This is the visible thumb of a prosthetic hand worn without a glove.
- It goes over a metal blade that swings about a pivot. The blade is 6.35 mm thick, narrows from about 11 mm wide at its root to about 5 mm below its end, and ends about 75 mm from the pivot. On the finger side it has a barb at 35 mm and a hook at 73 mm.
- It is pushed on along the blade after the rest is assembled, and must not come off in use.
- Its pad presses two fingertips, about 80 mm from the pivot, with up to 154 N.
- Its lower end covers the base of the thumb and swings over it through 60.5°. To clear the palm, it stays at least 18 mm from the pivot's axis at mid-width, and 15 mm at 20 mm to either side.
- Soap, water and sweat daily.
- 400 a year, in one skin tone.

The thumb must grip, look like skin and stretch over a barb, so it is moulded in rubber. A mandrel forms the pocket. The pocket has the blade's own outline, so that barb and hook lock into the rubber, and it is 6.55 mm wide: 0.1 mm on each flat for glue. At its mouth the back wall runs out straight as a lead-in.

Below, the thumb widens from 23 mm at the nail to a skirt that hides the joint. The skirt is hollowed round the pivot to a radius of 18.2 mm in the middle and 15.5 mm at the sides, so it swings round the base of the thumb without rubbing.

A groove 0.33 mm deep outlines the nail and deepens to 0.56 mm at its free edge. Wrinkles and two creases mark the joints.

The glue makes the thumb secure, but a worn one has to be cut off.

The model, in build123d:

```python
"""Thumb sleeve, placed as it stands in the hand.

The origin is the centre of the hand's wrist face. z runs up towards the fingertips, +x from the palm to the back of the hand.
The pivot's axis runs along y, through PIVOT_X and PIVOT_Z.
"""

import functools
import math
from build123d import *

WRIST_D = 46
PIVOT_X, PIVOT_Z = -15.5, 32
LEVER_T = 6.35
LEVER_POSE = 24  # the blade's outline, TANG, is drawn about the pivot and then turned by this angle, away from the fingers
TANG = [(-1.5, 9, 5), (-3.2, 30, 8), (-0.8, 35.5, 1.5), (-2.2, 41, 8), (0.7, 66, 12), (4.5, 73, 1.5), (0, 76, 2), (-10, 50, 70), (-13.8, 20, 15)]
GLUE_GAP = 0.1  # on each flat of the tang; its edges fit the pocket, and barb and hook key in the rubber
POCKET_MOUTH = (-15.5, 7, 1)  # the back of the pocket runs straight out to here, as a lead-in
POLES = 24
THUMB = [(-10.5, 42.5, -30.5, 17.5, -15, 15), (-15.5, 48.5, -37, 30.5, -18, 18), (-19.5, 54, -44.5, 40, -18, 18), (-23.5, 59, -47.5, 49.5, -16, 16),
         (-27.5, 64.5, -48.5, 60.5, -14, 14), (-28.5, 67, -49.5, 67, -13, 13), (-31, 75.5, -50.5, 75.5, -12, 12), (-33.5, 83.5, -52, 83.5, -11.5, 11.5),
         (-33, 87, -51.5, 89.5, -11.5, 11.5), (-33, 95, -49.5, 94, -11.5, 11.5), (-35, 102, -49, 101, -10.5, 10.5), (-39, 107, -49.5, 106.5, -7, 7),
         (-42.5, 109.5, -48.5, 109.5, -3, 3)]
FINGER_FULLNESS, THUMB_FULLNESS = (2.7, 2.3), (2.3, 2.3)  # palm side and back; 2 is an ellipse
SKIRT_HOLLOW = [(-20, 15.5), (0, 18.2), (20, 15.5)]  # y, and radius about the pivot: the lip clears the palm in the hardest pinch
SKIRT_FLARE = 158  # the angle at which the skirt leaves that circle
WRINKLE, CREASE = (0.33, 66), (0.45, 40)  # depth, and half the angle of the vee
THUMB_WRINKLES = [(-43, 0, 85, 180, 7.5, -1), (-43, 0, 82.7, 180, 8, 0.3), (-43, 0, 81, 180, 7.5, 1.8)]
THUMB_CREASES = [(-43, 0, 82.5, 12, 80), (-38, 0, 60.5, 26, 80)]
THUMB_NAIL = (-43, 0, 100.5, 177, -15, 5.6)  # its length is negative, which puts the free edge at the thumb's tip
NAIL_FULLNESS, NAIL_EDGE = 2.6, 0.7  # the groove is deeper by that share at the nail's free edge
POLE_GAIN = 3 / (2 + math.cos(2 * math.pi / POLES))  # a control polygon stands so far outside its circle


def oval(turn, fullness):
    """A point of the unit oval."""
    c, s = math.cos(turn), math.sin(turn)
    r = (abs(c) ** fullness + abs(s) ** fullness) ** (-1 / fullness)
    return c * r, s * r


def section(row, fullness=FINGER_FULLNESS):
    """The control polygon of one row of a digit."""
    x0, z0, x1, z1, y0, y1 = row
    centre = Vector(x0 + x1, y0 + y1, z0 + z1) / 2
    across, to_palm = Vector(0, y1 - y0, 0) / 2, Vector(x0 - x1, 0, z0 - z1) / 2
    spots = [oval(2 * math.pi * k / POLES, fullness[k > POLES / 2]) for k in range(POLES)]
    return [centre + (across * a + to_palm * b) * POLE_GAIN for a, b in spots]


def tip(polygon):
    """The same polygon drawn in to its centre, which closes a loft as a dome."""
    centre = sum(polygon, Vector()) / POLES
    return [centre + (p - centre) * 0.08 for p in polygon]


def flowing(polygons):
    """A smooth solid through a row of control polygons, lofted round its lengthwise rails."""
    spans = len(polygons) - 3
    knots = [0, 0, 0, *range(spans + 1), spans, spans, spans]
    rails = [Wire([Edge.make_bspline([(p[k - 2] + p[k - 1] * 4 + p[k]) / 6 for p in polygons], knots, 3)]) for k in range(POLES)]
    side = Shell.make_loft(rails + rails[:1]).face()
    return Solid(Shell([side, *(Face(Wire([rim])) for rim in side.edges() if rim.is_closed)]))


def digit(rows, fullness=FINGER_FULLNESS, both_ends=False):
    polygons = [section(row, fullness) for row in rows]
    return flowing([tip(polygons[0])] * both_ends + polygons + [tip(polygons[-1])])


def outlook(x, y, z, angle):
    """A plane inside a digit: its x runs across the digit, its z out through the skin."""
    return Plane((x, y, z), x_dir=(0, 1, 0), z_dir=Vector(1, 0, 0).rotate(Axis.Y, -angle))


def groove(skin, rays, vee, fades, closed=False):
    """A vee along the points where the rays leave the skin; with a negative depth it is a ridge."""
    depth, flank = vee
    face = skin.faces().sort_by(lambda f: f.geom_type != GeomType.PLANE)[-1]
    hits = [max(face.find_intersection_points(ray), key=lambda hit: hit[0].dot(ray.direction)) for ray in rays]
    vees = []
    for k, ((point, normal), fade) in enumerate(zip(hits, fades)):
        before, after = (k - 1, (k + 1) % len(hits)) if closed else (max(k - 1, 0), min(k + 1, len(hits) - 1))
        side = normal.cross(hits[after][0] - hits[before][0]).normalized() * math.tan(math.radians(flank))
        root = point - normal * depth * fade
        vees.append(Wire.make_polygon([root, root + (normal + side) * 3 * depth, root + (normal - side) * 3 * depth]))
    return Solid.make_loft(vees + vees[:closed])


def lined(skin, nail, wrinkles, creases=()):
    """The digit with the groove round its nail, and wrinkles and creases that run out at their ends."""
    *place, length, half = nail
    view = outlook(*place)
    rim = [oval(2 * math.pi * k / POLES, NAIL_FULLNESS) for k in range(POLES)]
    rays = [Axis(view.from_local_coords((a * half, b * length / 2)), view.z_dir) for a, b in rim]
    grooves = [groove(skin, rays, WRINKLE, [1 + NAIL_EDGE * max(b, 0) ** 2 for _, b in rim], closed=True)]
    steps = [k / 6 for k in range(-6, 7)]
    fades = [1 - 1.4 * s ** 4 for s in steps]
    for *place, half, bow in wrinkles:
        view = outlook(*place)
        rays = [Axis(view.from_local_coords((half * s, bow * (1 - s * s))), view.z_dir) for s in steps]
        grooves.append(groove(skin, rays, WRINKLE, fades))
    for *place, wrap in creases:
        view = outlook(*place)
        rays = [Axis(view.origin, view.z_dir.rotate(Axis((0, 0, 0), view.y_dir), wrap * s)) for s in steps]
        grooves.append(groove(skin, rays, CREASE, fades))
    for cutter in grooves:
        skin = skin.cut(cutter)
    return skin


def rounded(corners):
    """A face through corners (a, b, radius)."""
    with BuildSketch() as sketch:
        with BuildLine():
            FilletPolyline([c[:2] for c in corners], radius=[c[2] for c in corners], close=True)
        make_face()
    return sketch.sketch


LEVER_PLACE = Location((PIVOT_X, 0, PIVOT_Z)) * Rot(90, 0, 0) * Rot(0, 0, LEVER_POSE)


@functools.cache
def skirt_hollow():
    """The room under the thumb's skirt, which rides round the thumb mound."""
    with BuildPart() as hollow:
        for y, radius in SKIRT_HOLLOW:
            with BuildSketch(Plane((PIVOT_X, y, PIVOT_Z), x_dir=(1, 0, 0), z_dir=(0, -1, 0))):
                SlotCenterPoint(Vector(0, WRIST_D / 2).rotate(Axis.Z, SKIRT_FLARE), (0, 0), 2 * radius)
        loft()
    return hollow.part


@functools.cache
def thumb_skin():
    return lined(digit(THUMB, THUMB_FULLNESS), THUMB_NAIL, THUMB_WRINKLES, THUMB_CREASES)


@functools.cache
def pocket():
    """The room of the tang in the sleeve."""
    with BuildPart() as blade:
        extrude(rounded([*TANG[:-1], POCKET_MOUTH]), amount=LEVER_T / 2 + GLUE_GAP, both=True)
    return blade.part.moved(LEVER_PLACE)


with BuildPart() as sleeve:
    add(thumb_skin())
    add(skirt_hollow(), mode=Mode.SUBTRACT)
    add(pocket(), mode=Mode.SUBTRACT)

result = sleeve.part
```
